- Body of the silencer for a 32 cm³ two-stroke engine on a drone.
- It should hold at least five times the engine's swept volume.
- Exhaust pipe: 20 mm outside. It comes in from above, square to the can, with its axis 19 mm from the silencer's closed end.
- Each end is shut by a flat 1 mm disc, welded on. The gas leaves by a 12 mm tube through the disc at the far end from the pipe. Two baffles stand across the inside.
- Room: 220 mm long and 60 mm across.
- Hot exhaust gas and oil inside, rain and mud outside; it hangs from the pipe and shakes with the engine.
- 150 a year. Every gram flies.

Five times 32 cm³ is 160 cm³. A standard 40 mm tube with a 0.8 mm wall, 194 mm long, holds 225 cm³, seven times the swept volume, and stays well inside the room given.

A round tube is the natural choice: it is bought to size, needs only a saw cut at each end, and resists the gas pulses without drumming as flat sides would. Stainless 304 stands the heat and the wet, and welds to discs and pipe. At 0.8 mm the can weighs about 150 g.

The one opening is a 20.2 mm hole through one wall, drilled in a jig. Its centre is 18 mm from the tube's end, since the disc adds 1 mm. That leaves 7.9 mm between the hole and the end, so the pipe's weld and the disc's weld don't run into each other. A 20 mm hole is no wider than the pipe that has to pass through it, and a pipe at or above its nominal size won't enter. The extra 0.2 mm leaves a gap of 0.1 mm all round a 20 mm pipe, which the weld closes.

The part in CadQuery (millimetres):

```python
"""Muffler can. Along z; the pipe comes in from +x."""

import cadquery as cq

PIPE_D = 20
PIPE_DOWN_X = -81
CAN_D = 40
CAN_WALL = 0.8
CAN_X = (-100, 96)
CAN_CAP_T = 1

CAN_L, CAN_BORE = CAN_X[1] - CAN_X[0] - 2 * CAN_CAP_T, CAN_D - 2 * CAN_WALL

can = cq.Workplane("XY").circle(CAN_D / 2).circle(CAN_BORE / 2).extrude(CAN_L)
pipe_hole = (
    cq.Workplane("YZ", origin=(CAN_D / 2, 0, PIPE_DOWN_X - CAN_X[0] - CAN_CAP_T))
    .circle((PIPE_D + 0.2) / 2)
    .extrude(-CAN_D / 2)
)
can = can.cut(pipe_hole)  # the pipe passes through

result = can
```
